On top of a buoy's mast, a weather station stands beside a flashing light. Design the support that carries the station's pole and hides its 6 mm lead.

Take the mast's axis and the top of its aluminium end plate as datum. The support stands on a 62 mm wide tongue of this plate, over a 22 mm cable hole at x = -18, y = -102 mm. The pole's axis is upright at x = 38, y = -102, and its shoulder rests 158 mm up. Below the shoulder it has a spigot of 24.9 mm, 32 mm long. It must turn for lining up with a compass and then be locked. The light's base has a radius of 80 mm and is 8 mm high; its cap has 65 mm. Station and pole weigh about 0.4 kg and rock with the sea. We build 20 a year.

A single bent pipe links the two places and keeps the lead inside. It is thick-walled 1 inch pipe, 33.7 × 4.5 mm, in 6061, which welds to the tongue; the T4 temper bends more readily than T6.

The pipe leans by 30 degrees and then bends upright on an 85 mm radius, about 2.5 diameters. This moves it 56 mm sideways over its 158 mm of height. Its foot is milled to the same 30 degrees, so it stands flat round the cable hole, and it passes the light's base with about 6 mm to spare.

The upright end is 38 mm long, so the 34 mm deep seat lies wholly in straight pipe. The seat is reamed to 25 mm after welding. This takes only 0.15 mm a side off the pipe's nominal bore of 24.7 mm, and a wall that is thinner than nominal by more than that, as pipe tolerances allow, would leave the spigot loose. So each length of pipe must be gauged before it is cut, and only pipe with a bore of 24.8 mm or less used. Two M4 set screws, 8 and 24 mm below the top, lock the pole once it is lined up.

CAD program (build123d, mm):

```python
"""Sensor arm. A cranked pipe; its foot is mitred to stand on the tongue.

The origin is the middle of the cable hole, on top of the tongue: x = -18, y = -102 from the mast's axis.
"""

from math import cos, radians, sin
from build123d import *

ARM_D, ARM_WALL, ARM_LEAN, ARM_BEND_R, ARM_RISE, ARM_UPRIGHT = 33.7, 4.5, 30, 85, 90, 38  # 1 inch heavy pipe
ARM_SCREWS = (8, 24)
ARM_SEAT, ARM_SEAT_H = 25, 34  # reamed after welding; the pipe's own bore must be 24.8 or less
POLE_OFFSET = ARM_RISE * sin(radians(ARM_LEAN)) + ARM_BEND_R * (1 - cos(radians(ARM_LEAN)))
ARM_H = ARM_RISE * cos(radians(ARM_LEAN)) + ARM_BEND_R * sin(radians(ARM_LEAN)) + ARM_UPRIGHT

lean = Vector(sin(radians(ARM_LEAN)), 0, cos(radians(ARM_LEAN)))
start, knee, top = lean * -ARM_D, lean * ARM_RISE, Vector(POLE_OFFSET, 0, ARM_H)
with BuildPart() as arm:
    with BuildLine() as path:
        Line(start, knee)
        bend = TangentArc(knee, top - (0, 0, ARM_UPRIGHT), tangent=lean)
        Line(bend @ 1, top)
    with BuildSketch(Plane(start, z_dir=lean)):
        Circle(ARM_D / 2)
        Circle(ARM_D / 2 - ARM_WALL, mode=Mode.SUBTRACT)
    sweep(path=path.line)
    split(bisect_by=Plane.XY)
    with Locations(top):
        Hole(ARM_SEAT / 2, ARM_SEAT_H)
    with Locations(Plane.XZ.offset(-ARM_D / 2)), Locations(*[(POLE_OFFSET, ARM_H - drop) for drop in ARM_SCREWS]):  # set screws
        Hole(2, 2 * ARM_WALL)

result = arm.part
```
